Behind a servo motor's rear shield sits an encoder board that must stay dry. This part covers it and carries the encoder socket. Datum: the shield's rear face and the shaft axis; millimetres, seen from the shaft end.

- Shield: 79 across, its corners cut away, so that each side is 52.8 wide at the rear face. M3 threads on radius 33.5 at 45° and every quarter turn, each at the bottom of a sink 5.5 wide and 1 deep.
- Gasket on the shield, 1.5 thick, to be squeezed to 1.15.
- Four M4 screw heads, 7 wide, at (35.6 up, 22.2 right) and every quarter turn, must stay reachable.
- Board 48 across; its tallest part ends at 11.
- Socket: flat seat 39.4 above the axis, centred 13.6 left and 7.4 rearward, base 23.6 × 12. M2 screws at (9.2 left, 2.6 rearward) and (9.2 right, 2.6 forward) of its centre. Five 0.7 wires pass between.
- IP67; about 95 °C. Yearly need: 50,000.

A soft lid would lift between its four screws and let the gasket go, so the cover is die cast in A380 with 2 mm walls.

Four noses, 5.4 across, reach 2.15 below the rim and stand on the bottoms of the shield's sinks. They locate the cover and fix the gap at 2.15 − 1 = 1.15, whatever the screw torque.

The outline is notched round the M4 heads, so the shield can be unscrewed with the cover in place. Along one edge of each cut corner the rim reaches 27.1 from the middle and the shield only 26.4: it overhangs by 0.7, and 1.3 of the 2 mm wall presses the gasket there. An octagonal dome gives room over the board: its ceiling is at 12, 1 above the tallest part. The shoulder round it is lower. A neck from the dome carries the wires up to the socket.

The socket's shelf is flat on top and has a 6.8 × 5 window, formed by the die's single slide. Its M2 holes end blind in bosses, so no water follows the screws.

The model, in CadQuery:

```python
"""Encoder cover. x is up, y to the right and z rearward; the shield's rear face lies at z = 91."""

import math
import cadquery as cq

FRAME = 80
HALF = FRAME / 2
HOUSING_L = 87.5
ROOT_R = 0.6
SHIELD_T = 3.5
SHIELD_END = HOUSING_L + SHIELD_T
GASKET_GAP = 1.15
COVER_Z, COVER_SHOULDER, COVER_EAR, COVER_END = SHIELD_END + GASKET_GAP, 100.3, 97.7, 105
COVER_HALF, COVER_LEDGE, COVER_WALL, DOME_R = 39.1, 27.1, 2, 27
NOTCH_X, NOTCH_Y = 30, 17.6  # round the head of each shield screw
COVER_SCREW_R = 33.5
COVER_SCREW_Z = 95.4
COVER_NOSE_D = 5.4
COVER_NOSE_Z = 90
SHELF_TOP, SHELF_LEFT, SHELF_RIGHT = 39.4, -25.4, 10.2
SIGNAL_Y, SIGNAL_Z = -13.6, 98.4
SIGNAL_WINDOW = (6.8, 5)
SIGNAL_SCREWS = [(-9.2, 2.6), (9.2, -2.6)]
SIGNAL_THREAD_L = 4.7
SIGNAL_BOSS_L = 7.6


def polar(r, angle):
    return r * math.cos(math.radians(angle)), r * math.sin(math.radians(angle))


def swung(point, angle):
    """A point (x, y) or a corner (x, y, radius), turned about the origin."""
    c, s = polar(1, angle)
    return (point[0] * c - point[1] * s, point[0] * s + point[1] * c, *point[2:])


def quartered(points):
    """The points of one quadrant, repeated in all four."""
    return [swung(p, 90 * k) for k in range(4) for p in points]


def shape(corners, z):
    """A closed outline at height z from corners (x, y) or (x, y, radius)."""
    points, runs = [cq.Vector(c[0], c[1], z) for c in corners], []
    for k, (p, c) in enumerate(zip(points, corners)):
        r = c[2] if len(c) > 2 else 0
        if not r:
            runs.append((p, None, p))
            continue
        a, b = (points[k - 1] - p).normalized(), (points[(k + 1) % len(points)] - p).normalized()
        half = math.acos(a.dot(b)) / 2
        runs.append((p + a * (r / math.tan(half)), p + (a + b).normalized() * (r / math.sin(half) - r), p + b * (r / math.tan(half))))
    edges = []
    for k, (start, middle, end) in enumerate(runs):
        if middle is not None:
            edges.append(cq.Edge.makeThreePointArc(start, middle, end))
        edges.append(cq.Edge.makeLine(end, runs[(k + 1) % len(runs)][0]))
    return cq.Wire.assembleEdges(edges)


def turned(corners):
    """Half a section (radius, z), revolved about z."""
    return cq.Workplane("XZ").polyline(corners).close().revolve(360, (0, 0, 0), (0, 1, 0))


def inset(corners, by):
    """A counter-clockwise outline with each side moved inward."""
    out = []
    for before, c, after in zip([corners[-1], *corners], corners, [*corners[1:], corners[0]]):
        a = cq.Vector(c[0] - before[0], c[1] - before[1], 0).normalized()
        b = cq.Vector(after[0] - c[0], after[1] - c[1], 0).normalized()
        shift = cq.Vector(-a.y - b.y, a.x + b.x, 0) * (by / (1 + a.dot(b)))
        out.append((c[0] + shift.x, c[1] + shift.y, *[max(r - math.copysign(1, a.cross(b).z) * by, min(r, 0.5)) for r in c[2:]]))
    return out


def drafted(corners, z0, z1, angle=1):
    """A prism that narrows from z0 to z1."""
    narrow = inset(corners, abs(z1 - z0) * math.tan(math.radians(angle)))
    return cq.Solid.makeLoft([shape(corners, z0), shape(narrow, z1)], True)


def oblong(size, r, x=0, y=0):
    return [(x + i * size[0] / 2, y + j * size[1] / 2, r) for i, j in ((1, -1), (1, 1), (-1, 1), (-1, -1))]


def tap_hole(d, pitch, length):
    """Half section of a blind tapped hole: countersink, thread, the drill's run-on and its point."""
    core, drilled = (d - pitch) / 2, length + 2 * pitch
    return [(r, -z) for r, z in ((0, 0), (d / 2 + 0.2, 0), (d / 2, 0.2), (d / 2, length), (core, length), (core, drilled), (0, drilled + core * math.tan(math.radians(20))))]


COVER_SCREWS = [polar(COVER_SCREW_R, 45 + 90 * k) for k in range(4)]
SIGNAL_SEAT = cq.Plane(origin=(SHELF_TOP, SIGNAL_Y, SIGNAL_Z), xDir=(0, 1, 0), normal=(1, 0, 0))
COVER_OUTLINE = quartered([(COVER_HALF, NOTCH_Y, 1.5), (NOTCH_X + 3, NOTCH_Y, 1.5), (NOTCH_X, NOTCH_Y + 3, 1.5), (NOTCH_X, COVER_LEDGE, 2),
                           (COVER_LEDGE, NOTCH_X, 1.2), (COVER_LEDGE, COVER_HALF, 2)])
DOME_SIDE, NECK_HALF = DOME_R * math.tan(math.radians(22.5)), SIGNAL_WINDOW[0] / 2 + COVER_WALL + 1
DOME_OUTLINE = [(DOME_R, DOME_SIDE, 4), (DOME_SIDE, DOME_R, 4), (-DOME_SIDE, DOME_R, 4), (-DOME_R, DOME_SIDE, 4), (-DOME_R, -DOME_SIDE, 4), (-DOME_SIDE, -DOME_R, 4), (DOME_SIDE, -DOME_R, 4),
                (DOME_R + DOME_SIDE + SIGNAL_Y - NECK_HALF, SIGNAL_Y - NECK_HALF, 2), (COVER_HALF - 0.3, SIGNAL_Y - NECK_HALF, 0.6), (COVER_HALF - 0.3, SIGNAL_Y + NECK_HALF, 0.6), (DOME_R, SIGNAL_Y + NECK_HALF, 1)]


def ear_slope(wall):
    """What is taken off the shoulder toward one side flat."""
    fall = (COVER_SHOULDER - COVER_EAR) / (COVER_HALF - NOTCH_X)
    corners = [(NOTCH_X - 1, COVER_SHOULDER - wall + fall), (HALF, COVER_EAR - wall - fall), (HALF, COVER_END)]
    return cq.Workplane("XZ").polyline(corners).close().extrude(HALF, both=True)


def cover_body(wall):
    """The cover's outside (wall 0), or the room in it, whose corners are rounded for the die."""
    outline = lambda corners: [(x, y, max(r, 1) if wall else r) for x, y, r in inset(corners, wall)]
    body = cq.Workplane(obj=drafted(outline(COVER_OUTLINE), COVER_Z, COVER_SHOULDER - wall))
    if wall:
        body = body.faces(">Z").edges().fillet(ROOT_R)
    for angle in (90, 180, 270):
        body = body.cut(ear_slope(wall).rotate((0, 0, 0), (0, 0, 1), angle))
    body = body.union(drafted(outline(DOME_OUTLINE), COVER_SHOULDER - wall - 1, COVER_END - wall))
    top = body.faces(">Z").edges()
    return top.fillet(ROOT_R) if wall else top.chamfer(0.4)


def cover_casting():
    cover = cover_body(0).cut(cover_body(COVER_WALL))
    # The shelf that carries the socket: its top is flat, its other faces have draft
    shelf = lambda lean: [(SHELF_TOP, SHELF_LEFT + lean), (SHELF_TOP, SHELF_RIGHT - lean, 1), (SHELF_TOP - 1.9 + lean, SHELF_RIGHT - lean), (SHELF_TOP - 1.9 + lean, SHELF_LEFT + lean)]
    cover = cover.union(cq.Solid.makeLoft([shape(shelf(0), COVER_Z), shape(shelf(0.25), COVER_END)], True))
    # Bosses for the socket's screws
    for y, z in SIGNAL_SCREWS:
        boss = oblong((SIGNAL_BOSS_L - 0.9, 4.8), 1, SHELF_TOP - 0.45 - SIGNAL_BOSS_L / 2, SIGNAL_Y + y)
        cover = cover.union(drafted(boss, COVER_SHOULDER - 1, SIGNAL_Z + z + math.copysign(2.4, z), 2))
    # Screw wells; their noses locate the cover in the shield and set the gasket's squeeze
    near = COVER_SCREWS[0][0] - 4.85
    lug = cq.Workplane(obj=drafted(
        [(near, near, 4.7), (NOTCH_X - 0.4, near), (NOTCH_X - 1, COVER_LEDGE - 0.5), (COVER_LEDGE - 1, NOTCH_X), (near, NOTCH_X, 4.7)],
        COVER_SHOULDER - 1, COVER_Z, 2))
    for k in range(4):
        cover = cover.union(lug.rotate((0, 0, 0), (0, 0, 1), 90 * k))
    nose = turned([(0, COVER_NOSE_Z), (COVER_NOSE_D / 2 - 0.3, COVER_NOSE_Z), (COVER_NOSE_D / 2, COVER_NOSE_Z + 0.3), (COVER_NOSE_D / 2, COVER_Z), (0, COVER_Z)])
    well = turned([(0, COVER_NOSE_Z), (1.62, COVER_NOSE_Z), (1.8, COVER_SCREW_Z), (3.05, COVER_SCREW_Z), (3.25, COVER_SHOULDER), (0, COVER_SHOULDER)])
    for x, y in COVER_SCREWS:
        cover = cover.union(nose.translate((x, y, 0))).cut(well.translate((x, y, 0)))
    return cover.cut(cover_window())


def cover_window():
    """The harness window in the shelf, which a slide forms."""
    return drafted(oblong(SIGNAL_WINDOW, 1), 0, -2.7, 2).moved(cq.Location(SIGNAL_SEAT))


cover = cover_casting()
thread = turned(tap_hole(2, 0.4, SIGNAL_THREAD_L)).val()
for x, y in SIGNAL_SCREWS:
    cover = cover.cut(cq.Workplane(obj=thread.moved(cq.Location(SIGNAL_SEAT) * cq.Location((x, y, 0)))))

result = cover
```
